A plug's housing has a front and a rear half that screw together. This part stops them unscrewing until someone uses a screwdriver. Distances run back from the seam between the halves.
- Travel: 3.5 mm along the axis, staying put at both ends under 10 to 30 N. It may never fall out.
- Guide in the rear half: dovetail, 10.2 mm at the foot and 8.2 mm at the neck, foot floor 33.5 mm from the plug's axis, 17.5 mm long. Then an open slot 8.4 mm wide, to 31.7 mm.
- Notches in the slot's sides, 9.7 mm across in all: front walls at 26.45 mm (square) and 29.95 mm (ramped).
- Pocket in the front half: 2.8 mm deep, floor 33.2 mm from the axis.
- Outside: stay within the housing's 36 mm radius, with nothing for fingers to push.
- Load: 4 Nm of unscrewing, about 115 N sideways at the pocket.
- 200,000 a year.

The part needs springs, a bolt and a sliding fit, and acetal gives all three in one moulding. It slides well on other plastics and recovers after bending.

The bolt is 8 mm wide and enters the pocket by 2.8 mm. Less the corner chamfer, its flank bears on about 4.5 mm², so 115 N makes some 25 MPa on average. A 10 mm foot keeps it in the dovetail.

Two arms, 2.2 mm wide and 12.8 mm long, carry 0.8 mm teeth. To leave a notch each bends 4.8 − 4.2 = 0.6 mm, which strains its root by 1.5 × 2.2 × 0.6 / 11.5² = 1.5%. I estimate 20 N to shift the slide, to be tested. The teeth are sloped behind, so the slide pushes in from the seam, and square in front, so it can't come back out.

The back is curved to 35.8 mm radius, just under the housing. A slot 3.2 × 1 mm takes a screwdriver but no thumbnail. Arms and teeth lie in the parting plane, and a plain two-part mould is enough.

The part in CadQuery (millimetres):

```python
"""Locking slide, drawn locked.

Z runs forward along the plug's axis, with the seam at z = -4; the slide's back faces -Y.
"""

import cadquery as cq

PLAY = 0.2  # between moulded pieces
LEAD_IN = 0.5
COLLAR_R = 36
SEAM_Z = -4
HEAD_Z = -21.5
BLOCK_Z = -38
SLIDE_W, SLIDE_FOOT_W, SLIDE_Y, SLIDE_TIP_Z, SLIDE_END_Z, SLIDE_STROKE = 8, 10, -33.6, -1.2, -31.8, 3.5
ARM_W, ARM_ROOT_Z = 2.2, -19
TOOTH_Z, TOOTH_H = -30.5, 0.8


def mirrored(side):
    """The corners of a symmetric outline, from those of one side."""
    return side + [(-u, v) for u, v in reversed(side)]


def dovetail():
    """The corners of the section of the slide."""
    foot, neck = SLIDE_FOOT_W / 2, SLIDE_W / 2
    return mirrored([(foot, SLIDE_Y), (foot, SLIDE_Y - 0.6), (neck, SLIDE_Y - 1.4), (neck, -COLLAR_R - 1)])


def tooth(z):
    """A pair of the slide's teeth: square in front, and sloped behind."""
    root, tip = SLIDE_W / 2, SLIDE_W / 2 + TOOTH_H
    return mirrored([(root, z), (tip, z), (tip, z - 0.5), (root, z - 1.2)])


plan = cq.Workplane("XZ", origin=(0, SLIDE_Y, 0))

teeth = plan.polyline(tooth(TOOTH_Z)).close().extrude(3)
gap = (
    plan.center(0, SLIDE_END_Z)
    .rect(SLIDE_W - 2 * ARM_W, 2 * (ARM_ROOT_Z - SLIDE_END_Z))
    .extrude(3)
    .edges("|Y")
    .fillet(1)
)
rail = (
    cq.Workplane("XY", origin=(0, 0, SEAM_Z - PLAY))
    .polyline(dovetail())
    .close()
    .extrude(-(SEAM_Z - PLAY - HEAD_Z - SLIDE_STROKE))
)
collar = cq.Workplane("XY").circle(COLLAR_R - PLAY).extrude(-BLOCK_Z, both=True)
# takes a screwdriver, but no thumbnail
notch = cq.Workplane("XY", origin=(0, -COLLAR_R, ARM_ROOT_Z / 2)).box(3.2, 2.8, 1)

slide = (
    plan.center(0, (SLIDE_TIP_Z + SLIDE_END_Z) / 2)
    .rect(SLIDE_W, SLIDE_TIP_Z - SLIDE_END_Z)
    .extrude(3)
    .faces(">Z")
    .edges("|Y")
    .chamfer(LEAD_IN)
    .union(teeth)
    .cut(gap)
    .union(rail)
    .intersect(collar)
    .cut(notch)
)

result = slide
```
